The battery of a drone stands on end above its frame and needs a seat. Heights count from the frame's front face, on the axis.

- Battery: 39 x 45 mm, swelling to 41 x 47, 540 g. Its underside is at 11, on a 1.5 mm rubber pad. A strap 15 mm wide runs lengthwise round it and under the seat, over the 39 mm sides. In full climb the battery presses down with about 21 N.
- Frame: M3 screws go down at (±12.5, ±12.5) into threads behind it. Capacitors, 25 mm across, stand 3.7 mm up in the middle.
- Guide rails in the surrounding shell: faces at x = ±22.2 and y = ±25.2.
- A fuse, 8 x 12 x 41 mm, stands beside the battery at x = 26.2, y = 4.8, from 19 to 60. It needs holding, and must be kept from the battery and from a lead at y = −6.5. Its own lead comes up from below.

300 a year.

The seat has to clear the capacitors and let the strap pass, so a 2.5 mm floor stands on four 9 mm legs with its underside at 7. That leaves 3.3 mm over the capacitors. The legs stand directly on the frame round the screws, so the battery's push goes straight down. The screw heads sink to 4 mm above the frame, below the battery.

The floor is 43 x 49 mm, 0.7 mm inside the rails on each side. It has no rim, so a swollen battery still fits. Two 16 mm notches keep the strap in place.

A 1.2 mm shield rises from the floor between battery and fuse. The fuse is taped to it, and its top leans outward over the fuse, so a battery sliding in is led past. A rib beside it keeps the other lead away, and a cut at its foot lets the fuse's own lead through.

Thin shield, legs and counterbores in one piece suit sintered PA12, which is tough and needs no supports.

The model, in build123d:

```python
"""Battery tray. A flat floor without a rim, between the main shell's rails. A shield on it carries the fuse and keeps it from the pack."""

from build123d import *

UP = (Align.CENTER, Align.CENTER, Align.MIN)
FRAME_Z = 103
FRAME_T = 6
SHELL_Z = FRAME_Z + FRAME_T
BODY = 67
WALL = 2
LAP_PLAY = 0.25
INSIDE = BODY / 2 - WALL
M3_CLEAR = 3.4
BATTERY, BATTERY_R = (39, 45, 138), 3
RAIL_GAP = 2.7
CUSHION_RAMP = 8
TRAY_LEG, TRAY_LEG_D, TRAY_LEG_L, TRAY_FLOOR, TRAY_PLAY = 12.5, 9, 7, 2.5, 0.7
TRAY_SEAT, TRAY_SINK_D = 4, 6.4
PAD_T = 1.5
BATTERY_Z = SHELL_Z + TRAY_LEG_L + TRAY_FLOOR + PAD_T
STRAP_W = 15
XT90 = (10.3, 21.6)  # the standard battery plug; its pins are 11 apart
RAILS = [(BATTERY[0] / 2 + RAIL_GAP, XT90[1] / 2 + LAP_PLAY, (0, 180)), (BATTERY[1] / 2 + RAIL_GAP, STRAP_W / 2 + 0.8, (90, 270))]  # face, inner edge, sides
FUSE, SHIELD_T, SHIELD_LEAN = (8, 12, 41), 1.2, 1.5
FUSE_X, FUSE_Y, FUSE_Z = RAILS[0][0] + FUSE[0] / 2, 4.8, 128


def corners(x, y):
    return [(x, y), (-x, y), (-x, -y), (x, -y)]


face, side, top = FUSE_X - FUSE[0] / 2, FUSE_Y - FUSE[1] / 2, FUSE_Z + FUSE[2] - SHELL_Z
with BuildPart() as shield:
    with BuildSketch(Plane.XZ.offset(SHIELD_T - side)):  # its top leans over the fuse, and leads the pack past it
        Polygon((face - SHIELD_T, TRAY_LEG_L), (face, TRAY_LEG_L), (face, top), (face + SHIELD_LEAN, top + CUSHION_RAMP),
                (face + SHIELD_LEAN - SHIELD_T, top + CUSHION_RAMP), (face - SHIELD_T, top), align=None)
    extrude(amount=-SHIELD_T - FUSE[1])
    with Locations((face, side, TRAY_LEG_L)):  # a rib between the fuse and the minus lead
        Box(FUSE[0] / 2, SHIELD_T, top - TRAY_LEG_L, align=(Align.MIN, Align.MAX, Align.MIN))
    with BuildSketch(Plane.YZ):  # way for the plus lead
        Polygon((side + FUSE[1] / 3, TRAY_LEG_L), (side + FUSE[1], TRAY_LEG_L), (side + FUSE[1], FUSE_Z - SHELL_Z), (side + FUSE[1] / 3, BATTERY_Z - SHELL_Z), align=None)
    extrude(amount=INSIDE, mode=Mode.SUBTRACT)
with BuildPart() as tray:
    with BuildSketch(Plane.XY.offset(TRAY_LEG_L)):
        RectangleRounded(*[2 * (rail - TRAY_PLAY) for rail, _, _ in RAILS], BATTERY_R)
        with Locations((0, BATTERY[1] / 2 + 2), (0, -BATTERY[1] / 2 - 2)):  # notches for the strap
            Rectangle(STRAP_W + 1, 4, mode=Mode.SUBTRACT)
    extrude(amount=TRAY_FLOOR)
    add(shield.part)
    with Locations(*corners(TRAY_LEG, TRAY_LEG)):
        Cylinder(TRAY_LEG_D / 2, TRAY_LEG_L, align=UP)
    with Locations(*[(x, y, TRAY_LEG_L + TRAY_FLOOR) for x, y in corners(TRAY_LEG, TRAY_LEG)]):
        CounterBoreHole(M3_CLEAR / 2, TRAY_SINK_D / 2, TRAY_LEG_L + TRAY_FLOOR - TRAY_SEAT)

result = tray.part
```
